The rotating cap of a drone's outrunner motor carries the magnets and drives the propeller. Depths count from the propeller's seating face.

- Magnet ring: 89 mm outside, 25 mm long, from 12 to 37 mm deep, concentric with the shaft.
- Shaft: 12.03 mm where it is pressed in, with a head 15 mm wide and 1.8 mm thick that must not stand above the face.
- A wave washer 17 mm wide is pressed down at 12.5 mm.
- Propeller: four M4 screws on a 23 mm circle, reaching 8 mm below the face. Its two pivot bolts' heads, 10 mm wide, hang 3.5 mm below the face at a radius of 43 mm.
- Fixed parts below: winding up to 9 mm deep beyond a radius of 29 mm, screw heads up to 10.9 mm deep at a radius of 23 mm, and a 96 mm cup whose rim lies 29 mm deep.
- 147 N of lift, 5.5 N m, 4,400 rpm.
- The winding needs moving air. Water may enter but must not stay.
- 18,000 a year.

Concentric seats at 4,400 rpm call for turning, while vents and fan vanes call for a casting. So the bell is die-cast in A380, and the magnets' and shaft's seats are bored in one chucking.

The magnets are bonded into an 89.04 mm bore against a shoulder 12 mm deep. The skirt is 96 mm wide, flush with the cup, and stops 1 mm above its rim. The ring's lower end reaches on into the cup, and 15.5 mm of it lie in the seat.

A 32 mm boss carries the propeller and gives the M4 threads 7 mm. The shaft is pressed in from above; its head lies in a recess, so lift pushes the bell against the head instead of along the press fit. A 17 mm nose reaches down to the wave washer.

The roof is 2 mm thick, and its top lies 5 mm deep, 1.5 mm below the pivot bolts' heads. Eight 15 mm vents let air out, and eight vanes between them drive it. They are 3 mm deep, which leaves about 0.9 mm over the screw heads.

The part in build123d (millimetres):

```python
"""Bell. The rotor's cap, which carries the magnets and the propeller; vanes under its roof fan the winding. With stock it is the casting.
With magnets and shaft it is balanced to G6.3, by putty under the roof.
The propeller's seating face lies at z = 45, and depths count down from there."""

import math
from build123d import *

DRAFT = 1
LEAD_IN = 0.5
M4 = 4
POD_D = 96
POD_SEAM = 16
POD_TOP = 40
BELL_GAP = 1
BEARING_BORE = 12
WAVE_WASHER_D = 17
STATOR_Z = 8.5
STATOR_L = 24
MAGNET_RING_D = 89
MAGNET_RING_L = STATOR_L + 1
MAGNET_SEAT_D = MAGNET_RING_D + 0.04
STATOR_TOP = STATOR_Z + STATOR_L
MAGNET_Z = STATOR_Z - 0.5
BELL_ROOF, BELL_BOSS_D, BELL_NOSE_D = 2, 32, WAVE_WASHER_D
BELL_VENTS, BELL_VENT_R, BELL_VENT_D, VANE_R, VANE_T, VANE_H = 8, 30, 15, (14.5, 27.5), 1.8, 3
SHAFT_HEAD_D = 15
SHAFT_HEAD_T = 2
HUB_Z = 45
HUB_SCREW_R = 11.5
UP, DOWN = (0, 0, 1), (0, 0, -1)
STANDING = (Align.CENTER, Align.CENTER, Align.MIN)
CUT = Mode.SUBTRACT


def tan(degrees):
    return math.tan(math.radians(degrees))


def polar(r, degrees):
    return r * math.cos(math.radians(degrees)), r * math.sin(math.radians(degrees))


def outline(points, radius=0, inset=0):
    """A sketch through the points, drawn in by inset, with its corners rounded."""
    clockwise = sum((b[0] - a[0]) * (b[1] + a[1]) for a, b in zip(points, points[1:] + points[:1])) > 0
    with BuildSketch() as sketch:
        Polygon(*(points[::-1] if clockwise else points), align=None)
        if inset:
            offset(amount=-inset, kind=Kind.INTERSECTION)
        if radius:
            fillet(sketch.vertices(), radius)
    return sketch.sketch


def oblong(x0, x1, y0, y1, radius=0):
    return outline([(x0, y0), (x1, y0), (x1, y1), (x0, y1)], radius)


def planes(at, way):
    """A plane at one point, or at each point of a list."""
    return [Plane(p, z_dir=way) for p in (at if isinstance(at, list) else [at])]


def turned(profile, at=(0, 0, 0), way=UP, mode=Mode.ADD):
    """Revolves a profile of (diameter, length) about the line through at."""
    shape = revolve(Plane.XZ * outline([(d / 2, z) for d, z in profile]), Axis.Z, mode=Mode.PRIVATE)
    add([plane * shape for plane in planes(at, way)], mode=mode)


def boss(at, way, d, length, draft=0, mode=Mode.ADD):
    """A round boss that narrows by its draft; a negative draft widens it."""
    with Locations(*planes(at, way)):
        if draft:
            Cone(d / 2, d / 2 - length * tan(draft), length, align=STANDING, mode=mode)
        else:
            Cylinder(d / 2, length, align=STANDING, mode=mode)


def hole(at, way, d, depth, draft=0):
    boss(at, way, d, depth, draft, CUT)


def drafted(sketch, plane, amount, draft=DRAFT, both=False, mode=Mode.ADD):
    """Extrudes a flat sketch from the plane, narrowing by its draft."""
    shape = extrude(sketch, amount, dir=UP, taper=draft, mode=Mode.PRIVATE)
    add(plane * (shape + shape.mirror(Plane.XY) if both else shape), mode=mode)


CARRIER_ANGLES = (45, 135, 225, 315)
HUB_HOLES = [polar(HUB_SCREW_R, a) for a in CARRIER_ANGLES]


def bell_profile(stock=0):
    rim, roof, seat = POD_SEAM + BELL_GAP - stock, POD_TOP - BELL_ROOF, MAGNET_Z + MAGNET_RING_L - stock
    nose, lean = STATOR_TOP - stock, 2 * stock
    inside = [(BELL_NOSE_D, nose), (BELL_NOSE_D + 1, roof - 1), (BELL_NOSE_D + 3, roof), (MAGNET_RING_D - 3, roof),
              (MAGNET_RING_D - 2, seat), (MAGNET_SEAT_D - stock - 1.3 * lean, seat), (MAGNET_SEAT_D - stock, rim + LEAD_IN), (MAGNET_RING_D + 1 - 2 * stock, rim)]
    outside = [(POD_D + stock + lean, rim), (POD_D + stock, POD_TOP - 2 + lean), (POD_D - 4 + 2 * lean, POD_TOP + stock),
               (BELL_BOSS_D + 3 * stock, POD_TOP + stock), (BELL_BOSS_D + 2 * stock, HUB_Z + stock)]
    if stock:
        return inside + outside + [(BEARING_BORE - 2.5, HUB_Z + stock), (BEARING_BORE - 1, nose)]
    head = SHAFT_HEAD_D + 0.2
    return inside + outside + [(head, HUB_Z), (head, HUB_Z - SHAFT_HEAD_T), (BEARING_BORE, HUB_Z - SHAFT_HEAD_T), (BEARING_BORE, nose)]


stock = 0

with BuildPart() as bell:
    turned(bell_profile(stock))
    for k in range(BELL_VENTS):
        hole((*polar(BELL_VENT_R, (k + 0.5) * 360 / BELL_VENTS), POD_TOP - BELL_ROOF), UP, BELL_VENT_D, 2 * BELL_ROOF, 5)
        drafted(Rot(0, 0, k * 360 / BELL_VENTS) * oblong(*VANE_R, -VANE_T / 2, VANE_T / 2), Plane((0, 0, POD_TOP - BELL_ROOF), z_dir=DOWN), VANE_H, 3)
    if not stock:
        with Locations(*HUB_HOLES):
            Hole(M4 / 2)

result = bell.part
```
